In a sewer crawler's side drive, this gear passes torque from one axle gear to the next.
- Both mates have 40 teeth, module 1.25, 20° pressure angle, 8 mm face width. Their axes are 115 mm apart, and this gear sits midway on the line between them.
- It turns on a sintered bronze bush, 14 mm outside and 8 mm long, pressed into it.
- Room: 34.5 mm radius about its axis, 9 mm along it.
- Peak torque on an axle gear is 14 N m, in both directions, at about 30 rpm.
- It runs in grease inside a sealed housing.
- Mass at most 160 g.
- 200 a year.

The centre distance fixes the tooth count: 57.5 mm at module 1.25 leaves 92 teeth for the pair, so this gear has 52. Its tip radius is 33.75 mm, inside the 34.5 mm allowed.

At 14 N m a mate's 25 mm pitch radius puts 560 N on a tooth. Over an 8 mm face that bends it at about 140 MPa, reversing as the tooth meets one mate and then the other. 42CrMo4 bought tempered to 30 HRC carries this easily and can still be hobbed, so no heat treatment follows to distort the teeth. Each tooth is 0.08 mm thinner than half the pitch, for running play.

A plain disc would weigh about 200 g. Six 14 mm holes on a 19 mm radius take out 58 g and leave about 5 mm of steel towards the bore, the tooth roots and each other. The 14 mm bore has a 0.4 mm chamfer at one end to start the bush.

CAD program (CadQuery, mm):

```python
"""Idler."""

import math
import cadquery as cq

LEAD = 0.4  # lead-in chamfer
GEAR_M = 1.25
IDLER_TEETH = 52
GEAR_W = 8
BACKLASH = 0.08
IDLER_BUSH = (10, 14, 8)


def polar(r, angle):
    return r * math.cos(math.radians(angle)), r * math.sin(math.radians(angle))


IDLER_HOLES = (14, [polar(19, 60 * k) for k in range(6)])


def tooth_gap(module, teeth, backlash, width):
    """The gap between two 20 degree involute teeth, on the x axis."""
    pressure, pitch = math.radians(20), module * teeth / 2
    base, root, top = pitch * math.cos(pressure), pitch - 1.25 * module, pitch + 1.3 * module

    def flank(r, side):
        roll = math.acos(min(base / r, 1))
        half = (math.pi * module / 2 + backlash) / (2 * pitch) + math.tan(roll) - roll - math.tan(pressure) + pressure
        return r * math.cos(half), side * r * math.sin(half)

    start = max(base, root + 0.3 * module)
    floor = flank(start, 1)[1] * root / start - 0.2 * module
    return (
        cq.Workplane("XY")
        .moveTo(*flank(start, -1))
        .threePointArc(flank((start + top) / 2, -1), flank(top, -1))
        .lineTo(*flank(top, 1))
        .threePointArc(flank((start + top) / 2, 1), flank(start, 1))
        .lineTo(*flank(root + 0.25 * module, 1))
        .lineTo(root, floor)
        .lineTo(root, -floor)
        .lineTo(*flank(root + 0.25 * module, -1))
        .close()
        .extrude(width)
    )


def tooth_gaps(module, teeth, backlash, width):
    """The gaps of spur teeth, one of the teeth on the x axis."""
    gap = tooth_gap(module, teeth, backlash, width).val()
    return (
        cq.Workplane("XY")
        .polarArray(0, 180 / teeth, 360, teeth)
        .eachpoint(lambda loc: gap.moved(loc))
    )


def tip_diameter(module, teeth):
    return module * (teeth + 2)


tip = tip_diameter(GEAR_M, IDLER_TEETH)
bore = IDLER_BUSH[1]

blank = (
    cq.Workplane("XZ")
    .polyline([
        (bore / 2, 0),
        (tip / 2, 0),
        (tip / 2, GEAR_W),
        (bore / 2 + LEAD, GEAR_W),
        (bore / 2, GEAR_W - LEAD),
    ])
    .close()
    .revolve(360, (0, 0, 0), (0, 1, 0))
)
holes = cq.Workplane("XY").pushPoints(IDLER_HOLES[1]).circle(IDLER_HOLES[0] / 2).extrude(GEAR_W)

result = blank.cut(tooth_gaps(GEAR_M, IDLER_TEETH, BACKLASH, GEAR_W)).cut(holes)
```
